A hand-held pipette throws off its tips when the thumb presses a button at the top of the handle. The button drives a steel rod 10 mm down. Heights are from the handle's shoulder with the button up; lengths run forward from the rod's axis.

- Rod: 2.5 mm, knurled at its end, chamfered 0.3 mm, top at +13 mm.
- Handle wall behind the button: at −5.4 mm.
- Well in the shoulder: −2.9 to +5.8 mm, 10.4 mm wide, front corners 4 mm in radius, floor at −16.8 mm, sides closing 0.6° downward. A groove 8.2 mm wide extends it back to −5.3 mm.
- Return spring: 4.2 mm outside, round the rod, from the well's floor to +5 mm.
- The shoulder, 13.6 mm wide, must end the stroke and take the thumb's force, up to 35 N.
- Wiped with 70% ethanol; autoclaved at 121 °C.
- 5,000 a year.

The thumb's 35 N has to reach a thin rod, and at the end of the stroke the shoulder. The rod's flat end, 1.9 mm across, presses on the socket's floor with 35 / 2.8 = 12 MPa. PP carries that and can be autoclaved. At 5,000 a year I mould the button, parted under its cap.

The socket is 2.4 mm, so the 2.5 mm rod presses in. It is 8 mm deep, from the spring's seat to the rod's end.

The stem is 14 mm long. With the button up, 4 mm of it is still in the well; pressed, it stops 2.8 mm above the floor, so the cap lands first. It tapers like the well and keeps about 0.2 mm a side when pressed. It is hollow round the socket and below it, where the spring needs room.

The cap is about 17.5 mm wide at the back, so it covers the 1.6 mm of shoulder on each side of the well. It stays at least 0.3 mm off the wall behind. Its rounded top falls from 8.5 mm at the back to 1.4 mm in front.

The model, in FreeCAD:

```python
"""Ejector button.

Zero is on the rod's axis at the cap's underside, 10 mm above the shoulder with the button up; X runs forward.
NOTCH_X, STEM_X0, STEM_X1, EJECT_X and the x in EJECT_CAP are from the handle's axis, 16 mm behind the rod's.
"""

import math

import FreeCAD as App
import Part
from FreeCAD import Vector

DRAFT = 0.6
KNURL = 0.1  # how much smaller the socket is than the rod, whose knurled end grips in it
ROD_D = 2.5
EJECT_CAP = [(10, 8.8, 8.6), (15, 8.5, 7.9), (19, 7.6, 6.5), (23, 5.6, 4.2), (25, 2.4, 1.4)]  # x, half width, height
NOTCH_X = 10.6
STEM_X0 = 13.3
STEM_X1 = 21.6
STEM_W = 10
STEM_H = 14
EJECT_X = 16
EJECT_GRIP = 8
EJECT_BOSS = 5


def prism(x0, x1, y0, y1, z0, z1, left=0, right=0):
    """The plate's outline at z0, which narrows toward z1 by its draft."""
    inset = abs(z1 - z0) * math.tan(math.radians(DRAFT))
    foot = plate(x0, x1, y0, y1, z0, left, right)
    end = plate(x0 + inset, x1 - inset, y0 + inset, y1 - inset, z1, max(left - inset, 0), max(right - inset, 0))
    return Part.makeLoft([foot, end], True, True)


def plate(x0, x1, y0, y1, z, left=0, right=0):
    """A rectangle with a radius at its left corners and another at its right ones."""
    along, across = Vector(1, 0, 0), Vector(0, 1, 0)
    bend = 1 - math.sqrt(0.5)
    corners = []
    for x, y, inward, outward, radius in (
        (x0, y0, -across, along, left),
        (x1, y0, along, across, right),
        (x1, y1, across, -along, right),
        (x0, y1, -along, -across, left),
    ):
        corner = Vector(x, y, z)
        corners.append((
            corner - inward * radius,
            corner + (outward - inward) * (radius * bend),
            corner + outward * radius,
            radius,
        ))
    edges = []
    for k, (start, middle, end, radius) in enumerate(corners):
        edges.append(Part.makeLine(corners[k - 1][2], start))
        if radius:
            edges.append(Part.Arc(start, middle, end).toShape())
    return Part.Wire(edges)


def oval(x, y0, y1, z0, z1, fullness):
    """A full oval section: fullness 2 is an ellipse."""
    points = []
    for k in range(16):
        angle = math.radians((k + 0.5) * 22.5)
        u, v = math.cos(angle), math.sin(angle)
        size = (abs(u) ** fullness + abs(v) ** fullness) ** (1 / fullness)
        points.append(Vector(x, (y0 + y1 + (y1 - y0) * u / size) / 2, (z0 + z1 + (z1 - z0) * v / size) / 2))
    curve = Part.BSplineCurve()
    curve.interpolate(Points=points, PeriodicFlag=True, Parameters=[float(k) for k in range(17)])
    curve.setOrigin(13)  # the seam runs along the underside, which is cut off
    return Part.Wire([curve.toShape()])


back, x0, x1, y = NOTCH_X + 0.3 - EJECT_X, STEM_X0 - EJECT_X, STEM_X1 - EJECT_X, STEM_W / 2
roof = EJECT_GRIP - EJECT_BOSS

# round the rod's boss
hollow = prism(-2.3, x1 - 1.3, 1.3 - y, y - 1.3, -STEM_H, roof, 2.5, 2.5)
hollow = hollow.cut(prism(-4, 2.4, -2.4, 2.4, roof, -EJECT_BOSS, right=2.3))
hollow = hollow.fuse(Part.makeCylinder((ROD_D - KNURL) / 2, roof + EJECT_BOSS, Vector(0, 0, -EJECT_BOSS)))

stem = prism(x0, x1, -y, y, 0, -STEM_H, 0.8, 3.8)
stem = stem.fuse(prism(back + 0.2, 0, -3.9, 3.9, 0, -STEM_H))

sections = [oval(x - EJECT_X, -w, w, -h - 2, h, 2.8) for x, w, h in EJECT_CAP]
button = Part.makeLoft(sections, True, False, False, 8)
button = button.common(prism(back, 12, -12, 12, 0, 12))
button = button.fuse(stem).cut(hollow).removeSplitter()

result = button
Part.show(result)
```
